- Hinge pin between a caster leg and its two carrying links.
- Datum: the middle of the leg.
- Leg: two bronze bushes with 8 mm bores, each from 9 to 22 mm either side of the datum. The pin turns in them through about 28 degrees.
- Links: one on each side, from 22.5 to 34.5 mm, with plain 8 mm holes.
- The pin must not wander sideways, and must come out with simple tools when a bush is worn.
- Load: about 100 N at each link in a bump.
- Wet dust is possible and nobody will oil it.
- Two a year.

An unoiled pin in bronze wants a hard, smooth, rustproof surface, so I choose stainless 420, turned, hardened and ground to 7.96 mm. That leaves 0.04 mm in the bushes.

Strength is no issue. The load acts 13 mm from the bush's middle, so 100 N makes 1.3 Nm. On a section modulus of 50 mm³ that is 26 MPa.

A headed pin would need a nut or a clip at one end anyway. I make both ends alike, with a groove 6 mm in diameter and 0.75 wide for a 0.7 mm E-clip. Each groove starts 0.2 mm outside its link, so the links are held without being pinched. Another 2 mm of pin lies beyond the groove to back the clip, which makes the pin 75 mm long. The ends are chamfered 0.5 mm to find the bushes.

The part in FreeCAD (millimetres):

```python
"""Upper pin."""

import FreeCAD as App
import Part
from FreeCAD import Vector

LEAD_IN = 0.5
PLAY = 0.04
SMALL_ELEMENT = (27, 40, 15, 10, 5)
CORE_PROUD = 2.5
LEG_BUSH = (8, 10, 12, 15)
LINK_T = 12
UPPER_LINK_X = SMALL_ELEMENT[1] / 2 + CORE_PROUD
PIN_D, CLIP_GROOVE, CLIP_T, PIN_END = LEG_BUSH[0] - PLAY, 6, 0.7, 3


def section(points):
    """Half the section of a round piece, from (radius, z) points."""
    corners = [Vector(x, 0, z) for x, z in points]
    return Part.Face(Part.makePolygon(corners + corners[:1]))


def pin_sizes(link_x):
    """Where the clip's groove begins and ends, and where the pin ends, from its middle."""
    start = link_x + LINK_T + 0.2
    return start, start + CLIP_T + 0.05, link_x + LINK_T + PIN_END


link_x = UPPER_LINK_X

start, stop, end = pin_sizes(link_x)
r = PIN_D / 2
half = [(r, start), (CLIP_GROOVE / 2, start), (CLIP_GROOVE / 2, stop), (r, stop), (r, end - LEAD_IN), (r - LEAD_IN, end), (0, end)]
profile = section(half + [(x, -z) for x, z in half[::-1]])

result = profile.revolve(Vector(0, 0, 0), Vector(0, 0, 1), 360)
Part.show(result)
```
